Lower housing of a wheelchair's control console. Datum: the axis of its mounting on the crossbar's top face; x forward, y left, z up.

- Crossbar: three M5 screws from below, on a 50 mm circle from 60°. A 6 mm cable and a 2.5 mm lead arrive along the crossbar from the right, under its cover. The cover's top is at z = 29 and has a 70.8 mm hole for this part.
- Upper housing: seats at z = 96, with M4 screws at x = −58 and 57, y = ±34. It carries joystick and screen.
- Two 16 mm buttons in the upper housing's rear wall, inner face at x = −83, y = ±19, z = 81, reach 25 mm forward. They need closing in from below.
- Circuit board: 66 × 50 mm, centred at x = −12, underside at z = 51, M3 screws at 58 × 42 mm.
- Load: 200 N down on a handle of the upper housing, 180 mm to either side.
- Rain; 10 a year.

A stalk, a tray, eleven screw bosses and a trough in one piece would need a costly mould. At ten a year I print it in PA12 powder, which needs no draft and is tough enough to lean on.

The stalk is 70 mm across with a 4 mm wall. 200 N at 180 mm is 36 N m, under 5 MPa there, even beside the cable's opening. The weak place is where the stalk meets the tray's 2.5 mm floor. I add a 3 mm ring on the floor, from 54 to 94 mm diameter and trimmed by the side walls. At 5.5 mm the floor has nearly five times the bending strength. This joint and the stalk's three screws should still be proof-loaded.

Cable and lead enter through an opening at the stalk's foot and rise through a 30 mm hole in the floor. The opening ends at y = −29: that clears the stalk's wall, and spares the boss of the screw at 300°. Run in to y = −24, it would cut into that boss and leave 1.0 mm beside the insert's hole. The board stands on four posts. All screws go into heat-set inserts, because threads cut in nylon wear out in service. The holes are 4 mm for M3 inserts, 5.6 mm for M4 and 6.4 mm for M5; at 5 and 6 mm the last two would be too tight for common inserts.

At the rear, an open-topped trough with 2.5 mm walls shuts the two buttons in from below.

The upper housing sits on a plain rim, through which rain could creep, so the rim gets a bead of silicone at assembly. It must be a neutral-cure one, as the acetic kind gives off vapour that corrodes the board. At the rear the trough breaks the rim, and only the upper housing's roof keeps the rain off. What still gets in must run out, and the ring on the floor would hold it 3 mm deep at the front and rear ends. The floor therefore has a drain hole at x = −55 and another at x = 56, both at y = 0. They are 8 mm across, because surface tension can hold that much water over a 4 mm hole.

CAD program (CadQuery, mm):

```python
"""Console body.

x and y are taken from the stalk's axis, z from the floor under the wheelchair: the brief's z = 0 is BAR_TOP, 732 here.
"""

import math
import cadquery as cq

SIDES = (-1, 1)  # right, left


def polar(radius, angle, centre=(0, 0)):
    return (centre[0] + radius * math.cos(math.radians(angle)), centre[1] + radius * math.sin(math.radians(angle)))


def ring_of(radius, count, start=0, centre=(0, 0)):
    return [polar(radius, start + 360 * k / count, centre) for k in range(count)]


def corners_of(length, width):
    return [(i * length / 2, j * width / 2) for i in SIDES for j in SIDES]


SLEEVE_Z = (641, 724)
BAR_PLATE_T = 8
BAR_TOP = SLEEVE_Z[1] + BAR_PLATE_T
STALK_D = 70
STALK_BOLTS = ring_of(25, 3, 60)
NOSE, NOSE_Z, POD_Z, HOUSING_WALL = (-66, 68, 42), (774, 828), (798, 834), 2.5  # from the stalk
POD_HALF = [(-88, 0), (-88, 78, 22), (-45, 100, 30), (14, 94, 26), (38, 42, 10)]
POD_REAR = POD_HALF[0][0]
POD_REAR_WALL = 5  # thickness of the upper housing's rear wall, which holds the buttons
STALK_PAD = (54, 94, 3)  # a ring on the body's floor takes the handles' load to the stalk: bore, outside, height
POD_BOLTS = [(x, k * 34) for x in (-58, 57) for k in SIDES]
DRAINS, DRAIN_D = [(-55, 0), (56, 0)], 8  # in the floor, before and behind the ring, which would dam the water
CONSOLE_BOARD_HOLES = corners_of(58, 42)
CONSOLE_BOARD_AT = (-12, 0, 783)


def rods(points, d, start, end):
    """Cylinders along z at the points: bosses to add, or holes to take away."""
    return cq.Workplane(origin=(0, 0, start)).pushPoints(points).circle(d / 2).extrude(end - start)


def nose_block(inset, start, height):
    """The nose's outline, drawn in by inset, as a block standing on z = start."""
    return (
        cq.Workplane(origin=(NOSE[0] + inset, 0, start))
        .box(NOSE[1] - NOSE[0] - 2 * inset, 2 * (NOSE[2] - inset), height, centered=(False, True, False))
        .edges("|Z and <X").fillet(6 - inset)
        .edges("|Z and >X").fillet(9 - inset)
    )


CONSOLE_BOARD_BOLTS = [(CONSOLE_BOARD_AT[0] + x, y) for x, y in CONSOLE_BOARD_HOLES]
TROUGH = (17.5, 66, 27.5)

floor = NOSE_Z[0] + HOUSING_WALL
body = (
    nose_block(0, NOSE_Z[0], NOSE_Z[1] - NOSE_Z[0])
    .faces("<Z").edges().fillet(5)
    .union(rods([(0, 0)], STALK_D, BAR_TOP, floor))
    .cut(nose_block(HOUSING_WALL, floor, NOSE_Z[1]))
)

pad = (
    cq.Workplane(origin=(0, 0, floor))
    .circle(STALK_PAD[1] / 2)
    .circle(STALK_PAD[0] / 2)
    .extrude(STALK_PAD[2])
    .intersect(nose_block(HOUSING_WALL, floor, STALK_PAD[2]))
)
body = body.union(pad)

# a trough shuts the two buttons in from below
trough_x = POD_REAR + POD_REAR_WALL + 0.4
trough = cq.Workplane(origin=(trough_x, 0, POD_Z[0])).box(*TROUGH, centered=(False, True, False))
trough_room = cq.Workplane(origin=(trough_x, 0, POD_Z[0] + HOUSING_WALL)).box(
    TROUGH[0] + 2 * HOUSING_WALL, TROUGH[1] - 2 * HOUSING_WALL, NOSE_Z[1], centered=(False, True, False)
)
body = body.union(trough).cut(trough_room)

body = (
    body
    .cut(rods([(0, 0)], STALK_D - 8, BAR_TOP, NOSE_Z[0] - 1))
    .cut(rods([(-6, -14)], 30, BAR_TOP, floor + STALK_PAD[2]))
    .union(rods(STALK_BOLTS, 14, BAR_TOP, NOSE_Z[0]))
    .union(rods(POD_BOLTS, 12, floor, NOSE_Z[1]))
    .union(rods(CONSOLE_BOARD_BOLTS, 8, NOSE_Z[0], CONSOLE_BOARD_AT[2]))
    # holes for heat-set inserts: 6.4 for M5, 5.6 for M4, 4 for M3
    .cut(rods(STALK_BOLTS, 6.4, BAR_TOP, BAR_TOP + 14))
    .cut(rods(CONSOLE_BOARD_BOLTS, 4, CONSOLE_BOARD_AT[2] - 6.5, CONSOLE_BOARD_AT[2]))
    .cut(rods(POD_BOLTS, 5.6, NOSE_Z[1] - 11, NOSE_Z[1]))
    .cut(rods(DRAINS, DRAIN_D, NOSE_Z[0], floor))
)

# the cable's opening stops short of the boss at 300 degrees
cable_opening = cq.Workplane("XZ", origin=(0, -STALK_D / 2 - 1, BAR_TOP + 6)).circle(18 / 2).extrude(-7)

result = body.cut(cable_opening)
```
